- Last gear of a hand-cranked coin press. It drives the die roll and shows which of four designs comes next.
- Datum: the roll's axis, at the front face of the frame.
- Roll end: hexagon 21.8 mm across flats, from 1 to 28.5 mm in front of the frame, then a 26 mm washer and a nut.
- Driving pinion: 17 teeth, module 1.5, 20 degrees, 81.75 mm from the axis; its teeth lie 12.7 to 29.7 mm in front of the frame.
- A 111 mm wheel on the pinion's axis fills the space from 2.7 to 12.7 mm.
- Four oval labels, 41 × 28 mm, go on the front face, centred 46 mm from the axis.
- Torque: 160 Nm in use, 375 Nm in a jam.
- Greased teeth, behind a window. 60 a year.

The centre distance leaves no choice of teeth: 2 × 81.75 / 1.5 − 17 = 92, so the wheel is 141 mm across.

The pinion's own wheel reaches to 26 mm from the axis, behind the teeth. The gear is therefore stepped. A hub 40 mm across and 28 mm long covers the hexagon, with 0.5 mm over for the washer to clamp, and passes 6 mm clear of that wheel. The rim, 14 mm wide, sits at the front, 2.3 mm clear of it. The front is one flat face, with room for the labels inside the teeth.

In use the teeth carry 160 Nm / 69 mm = 2,320 N, about 250 MPa at the root, and in a jam about 590 MPa. That calls for 42CrMo4 with induction-hardened teeth. The blank is turned, drilled, broached to a 22 mm hexagon and hobbed, then hardened, zinc-plated and at once baked at about 200 °C, as hydrogen from the plating can crack hard teeth. At the hexagon's corners 7 mm of hub remain.

The part in FreeCAD (millimetres):

```python
"""Selector wheel; z runs forward from the hub's rear end, 1 mm in front of the frame."""

from math import acos, cos, degrees, pi, radians, sin, tan

import FreeCAD as App
import Part
from FreeCAD import Vector


def polar(radius, angle):
    return Vector(radius * cos(radians(angle)), radius * sin(radians(angle)), 0)


GEAR_HEX = 22
MODULE = 1.5
SELECTOR = 92
THINNING = 0.07
SELECTOR_W, SELECTOR_L, SELECTOR_HUB = 14, 28, 40
WHEEL_HOLE_D, WHEEL_HOLE_R, WHEEL_HOLE_ANGLE = 4, 38, 60


def spline(points):
    curve = Part.BSplineCurve()
    curve.interpolate(points)
    return curve.toShape()


def gear_outline(module, teeth):
    """20 degree involute teeth, the first on +x."""
    pitch, pressure = module * teeth / 2, radians(20)

    def half_angle(r):
        roll = acos(min(pitch * cos(pressure) / r, 1))
        return degrees((pi * module / 2 - THINNING) / (2 * pitch) + tan(pressure) - pressure - tan(roll) + roll)

    radii = [pitch + module * k / 3 for k in range(-3, 4)]
    edges = []
    for n in range(teeth):
        angle = 360 * n / teeth
        following = 360 * (n + 1) / teeth
        rise = [polar(r, angle - half_angle(r)) for r in radii]
        fall = [polar(r, angle + half_angle(r)) for r in reversed(radii)]
        edges += [
            spline(rise),
            Part.Arc(rise[-1], polar(radii[-1], angle), fall[0]).toShape(),
            spline(fall),
            Part.Arc(
                fall[-1],
                polar(pitch - 1.25 * module, angle + 180 / teeth),
                polar(radii[0], following - half_angle(radii[0])),
            ).toShape(),
        ]
    return Part.Wire(edges)


wheel = Part.Face(gear_outline(MODULE, SELECTOR)).extrude(Vector(0, 0, SELECTOR_W))
for n in range(3):
    position = polar(WHEEL_HOLE_R, WHEEL_HOLE_ANGLE + 120 * n)
    wheel = wheel.cut(Part.makeCylinder(WHEEL_HOLE_D / 2, SELECTOR_W, position))
wheel.translate(Vector(0, 0, SELECTOR_L - SELECTOR_W))

hub = Part.makeCylinder(SELECTOR_HUB / 2, SELECTOR_L)
hexagon = Part.makePolygon([polar(GEAR_HEX / cos(radians(30)) / 2, 60 * n) for n in range(6)] + [polar(GEAR_HEX / cos(radians(30)) / 2, 0)])
gear_hexagon = Part.Face(hexagon).extrude(Vector(0, 0, SELECTOR_L))

result = wheel.fuse(hub).cut(gear_hexagon).removeSplitter()
Part.show(result)
```
